Design the block that carries a crawler's lifting loop and houses its arm wiring. Distances are ahead of mid-wheelbase, across from the centreline, and up from the deck.

- Deck: M5 threads at 153 ahead, ±17, and 35 ahead, ±24. The deck is flat to 182 ahead, where the nose rises by 4.
- Behind: a housing's face at 14. A cable gland, 17.3 across its corners, stands 22 out of it, on the centreline and 18 up.
- Above: a cover whose underside is 29 up, with M4 holes at 137 on the centreline and 21, ±23. It brings an 850 N upward snatch, at 100 ahead.
- Sides: plates against ±28.5, with M3 holes 21 up, at 52 and 142.
- Wiring: a 7 mm harness enters from the front, 10 up. Its moulded plug (10 × 15 × 26) and splice (28 wide, 36 long, 16 high, centred 80 ahead) can't be taken off. Its three branches leave to the rear: one into the gland, two up through an opening in the cover, 32 wide and from 14 to 34 ahead.

It works under water and in grit. 150 a year.

Since plug and splice are moulded on, the harness can't be threaded through a hole. I leave a slot 8 wide, open from below, so that the cable is laid in. A window of 16 × 28 in the floor lets the plug through. The splice then lies in a channel 34 wide on a 5 mm floor. The channel is open at the top, where two branches rise into the cover, and at the back for the gland. The gland clears the floor by 4 mm, so the block goes on from ahead, with its floor under the gland. It is set down 23 ahead of its place, 1 mm clear of the gland's end. Its front then overhangs the nose, so its foot is cut back by 2, up to 6 high, and stops 1 mm short of the step.

The snatch acts between the deck screws. The front pair takes 850 × 65/118 = 468 N, or 234 N a screw, which is 16 MPa in an M5. The cover's front screw takes 579 N, so its M4 thread goes into solid metal ahead of the channel.

The block is milled from 6061-T6 and anodised against the wet. It is 57 wide, to meet the side plates, and 146 long. All four deck screws seat 12 up: the front two in counterbores, the rear two in pockets open to the sides, because they stand only 4.5 from the sides and a full counterbore needs 5.

The part in FreeCAD (millimetres):

```python
"""Arm base. The origin is on the deck at mid-wheelbase; ahead is -y, and z points up."""

import FreeCAD as App
import Part
from FreeCAD import Vector
from math import radians, sin, tan

DECK_END_SCREW, DECK_MID_SCREW = (17, 153), (24, 35)
BASE_HALF = 28.5
BASE_H = 29
COVER_H = 43
BASE_FRONT, BASE_BACK, SLOPE_TOP, SLOPE_FOOT, SLOPE_BLEND, DECK_SEAT = -160, -14, -130, 12, 3, 12
DECK_PLATE_SCREWS = ((-142, 21), (-52, 21), (132, 21))
COVER_SCREWS = ((0, -137), (-23, -21), (23, -21))
BASE_CABLE_Z = 10
PITCH = {1.6: 0.35, 2: 0.4, 2.5: 0.45, 3: 0.5, 4: 0.7, 5: 0.8, 6: 1, 8: 1, 12: 1.5}  # M8 and M12 are fine threads
CLEAR = {1.6: 1.8, 2: 2.4, 2.5: 2.9, 3: 3.4, 4: 4.5, 5: 5.5, 6: 6.6, 8: 9}
X, Z = Vector(1, 0, 0), Vector(0, 0, 1)


def box(x0, x1, y0, y1, z0, height):
    return Part.makeBox(x1 - x0, y1 - y0, height, Vector(x0, y0, z0))


def oblong(x0, x1, y0, y1, radius, z0, height):
    """A box with rounded upright edges."""
    block = box(x0, x1, y0, y1, z0, height)
    upright = [e for e in block.Edges if e.BoundBox.ZLength > height / 2]
    return block.makeFillet(radius, upright)


def drill(points, way, d, depth):
    return [Part.makeCylinder(d / 2, depth, p, way) for p in points]


def counterbore(seats, way, size, through, head, above):
    return drill(seats, way, CLEAR[size], through) + drill(seats, -way, head, above)


def thread_depths(size, grip):
    """Depth of thread and of tap drill for a screw that enters by grip."""
    thread = round(grip + 1.5 * PITCH[size] + 0.05, 1)
    return thread, round(thread + 1.5 * PITCH[size] + 0.15, 1)


def tap(points, way, size, grip):
    """Blind tapped holes."""
    (thread, hole), core = thread_depths(size, grip), (size - PITCH[size]) / 2
    corners = [(0, 0), (size / 2, 0), (size / 2, thread), (core, thread), (core, hole), (0, hole + core * tan(radians(20))), (0, 0)]
    section = Part.Face(Part.makePolygon([Vector(r, 0, z) for r, z in corners]))
    cutter = section.revolve(Vector(0, 0, 0), Z, 360)
    return [cutter.transformed(App.Placement(p, App.Rotation(Z, way)).toMatrix()) for p in points]


def at_x(x, spots):
    return [Vector(x, y, z) for y, z in spots]


def at_z(z, spots):
    return [Vector(x, y, z) for x, y in spots]


BASE_SCREWS = {
    "end": [(s * DECK_END_SCREW[0], -DECK_END_SCREW[1]) for s in (-1, 1)],
    "middle": [(s * DECK_MID_SCREW[0], -DECK_MID_SCREW[1]) for s in (-1, 1)],
}


def screw_pockets(screws, half):
    """Open toward the side plates, down to the screws' seats."""
    pockets = [
        oblong(x - 5.5 if x > 0 else x - 12, x + 12 if x > 0 else x + 5.5, y - half, y + half, 5.5, DECK_SEAT, COVER_H)
        for x, y in screws
    ]
    return pockets + drill(at_z(0, screws), Z, CLEAR[5], DECK_SEAT)


def deck_block():
    """Arm base and deck cover as one, with their sloped front."""
    foot = Vector(-BASE_HALF, BASE_FRONT, SLOPE_FOOT)
    top = Vector(-BASE_HALF, SLOPE_TOP, COVER_H)
    down, up = Vector(0, 0, -1), (top - foot).normalize()
    half, radius = down.getAngle(up) / 2, 2 * SLOPE_BLEND
    reach, sag = radius / tan(half), radius / sin(half) - radius
    low, high = foot + down * reach, foot + up * reach
    arc = Part.Arc(low, foot + (down + up).normalize() * sag, high).toShape()
    lines = Part.makePolygon([
        high,
        top,
        Vector(-BASE_HALF, BASE_BACK, COVER_H),
        Vector(-BASE_HALF, BASE_BACK, 0),
        Vector(-BASE_HALF, BASE_FRONT, 0),
        low,
    ])
    block = Part.Face(Part.Wire([arc] + lines.Edges)).extrude(X * (2 * BASE_HALF))
    front = [
        e for e in block.Edges
        if e.CenterOfMass.z > 1 and e.CenterOfMass.y < SLOPE_TOP - 1 and abs(e.CenterOfMass.x) > 1
    ]
    return block.makeFillet(SLOPE_BLEND, front)


def cable_slot():
    y = BASE_FRONT - 5
    right, left = Vector(4, y, BASE_CABLE_Z), Vector(-4, y, BASE_CABLE_Z)
    arch = Part.Arc(right, Vector(0, y, BASE_CABLE_Z + 4), left).toShape()
    lines = Part.makePolygon([left, Vector(-4, y, 0), Vector(4, y, 0), right])
    return Part.Face(Part.Wire([arch] + lines.Edges)).extrude(Vector(0, SLOPE_TOP + 8 - y, 0))


def make_arm_base():
    """Four screws hold it, two before and two behind the lifting loop."""
    base = deck_block()
    cuts = [
        box(-BASE_HALF - 5, BASE_HALF + 5, BASE_FRONT - 5, BASE_BACK + 5, BASE_H, COVER_H),
        oblong(-17, 17, SLOPE_TOP + 2, BASE_BACK + 10, 6.5, 5, BASE_H),  # cable channel
        box(-BASE_HALF, BASE_HALF, BASE_FRONT, BASE_FRONT + 2, 0, 6),
        cable_slot(),  # the harness is laid in from below
        oblong(-8, 8, SLOPE_TOP + 2, SLOPE_TOP + 30, 4.5, 0, 5),  # its plug passes this window
    ]
    cuts += counterbore(at_z(DECK_SEAT, BASE_SCREWS["end"]), -Z, 5, DECK_SEAT, 10, BASE_H)
    cuts += screw_pockets(BASE_SCREWS["middle"], 6)
    cuts += tap(at_z(BASE_H, COVER_SCREWS), -Z, 4, 6)
    for way in (-1, 1):
        cuts += tap(at_x(way * BASE_HALF, DECK_PLATE_SCREWS[:2]), X * -way, 3, 4)
    for cutter in cuts:
        base = base.cut(cutter)
    return base.removeSplitter()


result = make_arm_base()
Part.show(result)
```
